One thumb press of about 3 N must drop the bottom door of a dust canister, and the door must click shut by itself when it is swung home. Taking the canister's axis and the room's floor as datum, the latch rocks on a 2 mm pin 79.2 mm in front of the axis at z 122, beside a tube lug 4 mm wide; the tube's outer radius is about 76 mm there, and a 6 mm coil spring pushes the latch away from it at z 137. The door's nib is 12 mm wide, reaches out to 79.9 mm and has its underside at z 106.8, while the station's cradle lies below at z 101. The yearly need is 100,000.

A rocker suits this: the thumb pushes in above the pin and the hook swings out below it. The hook slides over the nib at each closing, so I mould the latch in acetal, which slides well and springs back.

The hook reaches in to 78 mm and so holds 1.9 mm of the nib. It sits 15 mm below the pin, and 9.5 degrees of rocking moves it 2.5 mm, enough to let go. A ramp under the hook lets the rising nib push it aside.

That only works if the hook waits in the right place while the door is open. Without a stop the spring would swing it too far in, and the nib would miss the ramp. A rib behind the latch therefore rests on the tube 7 mm below the pin.

The thumb plate is 21 mm wide, hollow behind and dished by 0.4 mm. Two cheeks straddle the lug and grip the pin; a slide forms their holes.

CAD program (OpenSCAD, mm):

```openscad
// Door latch.

$fn = 96;

WALL = 2;
RIB = 1.6;
DRAFT = 0.6;
KNURL = 0.03;
SIDES = [1, -1];
PIN_D = 2;
CAN_Y = 230;
TUBE_R = [75.5, 78];
TUBE_Z = [107.3, 313];
ROCKER_W = 21;
ROCKER_Z = [104, 146];
ROCKER_Y = 145;
ROCKER_PIVOT = [150.8, 122];
ROCKER_SPRING_Z = 137;
HEEL_X = 4;  // rib behind the latch: half width
HEEL_Z = [113.5, 114.7];  // its underside and top
eps = 0.01;

PIVOT = [ROCKER_PIVOT[0] - CAN_Y, ROCKER_PIVOT[1]];
z0 = ROCKER_Z[0];
z1 = ROCKER_Z[1];
half = ROCKER_W / 2;
y = ROCKER_Y - CAN_Y;

function tube_radius(z) =
    TUBE_R[0] + (TUBE_R[1] - TUBE_R[0]) * (z - TUBE_Z[0]) / (TUBE_Z[1] - TUBE_Z[0]);

// An XZ profile extruded between two levels of y.
module slab(a, b) {
    translate([0, max(a, b), 0])
        rotate([90, 0, 0])
            linear_extrude(abs(b - a))
                children();
}

// A convex XZ profile extruded from y = a to y = b, narrowing by the draft.
// The root reaches back beyond a, to overlap what it stands on or opens.
module prism(a, b, draft = DRAFT, root = eps) {
    way = sign(b - a);
    hull() {
        slab(a - way * root, a + way * eps)
            children();
        slab(b - way * eps, b)
            offset(delta = -abs(b - a) * tan(draft))
                children();
    }
}

// A YZ profile extruded along x, to both sides of the middle.
module across(half_width) {
    translate([-half_width, 0, 0])
        rotate([90, 0, 90])
            linear_extrude(2 * half_width)
                children();
}

module outline(i) {
    r = half - i - 0.1;
    bottom = z0 + (i > 0 ? 2.8 : 0);
    hull() {
        translate([-half + i, bottom])
            square([2 * (half - i), 1]);
        for (s = SIDES)
            translate([s * 0.1, z1 - i - r])
                circle(r);
    }
}

module latch_pin_hole() {
    across(12)
        translate(PIVOT)
            circle(d = PIN_D - KNURL);
}

module shell() {
    difference() {
        prism(y + 5, y, 2, root = 0)
            outline(0);
        prism(y + 5, y + WALL, 2)
            outline(RIB);
        // thumb rest
        prism(y, y + 0.4, 0)
            translate([0, z1 - half])
                circle(half - 2.5);
    }
}

difference() {
    union() {
        shell();

        // hook, with its ramp
        across(6)
            polygon([
                [y + 4, z0 + 0.3],
                [y + 5.2, z0 + 0.3],
                [y + 7, z0 + 2.3],
                [y + 7, z0 + 2.8],
                [y + 4, z0 + 2.8]
            ]);

        for (s = SIDES)
            prism(y + WALL, PIVOT[0] + 2.3)
                translate([s * 3.3, PIVOT[1]])
                    square([2.2, 6], center = true);

        prism(y + WALL, y + WALL + 2, 0)
            translate([0, ROCKER_SPRING_Z])
                circle(1.9);

        // rests on the tube, so that the closing door meets the hook's ramp
        prism(y + WALL, -tube_radius(HEEL_Z[1]))
            translate([-HEEL_X, HEEL_Z[0]])
                square([2 * HEEL_X, HEEL_Z[1] - HEEL_Z[0]]);
    }
    latch_pin_hole();
}
```
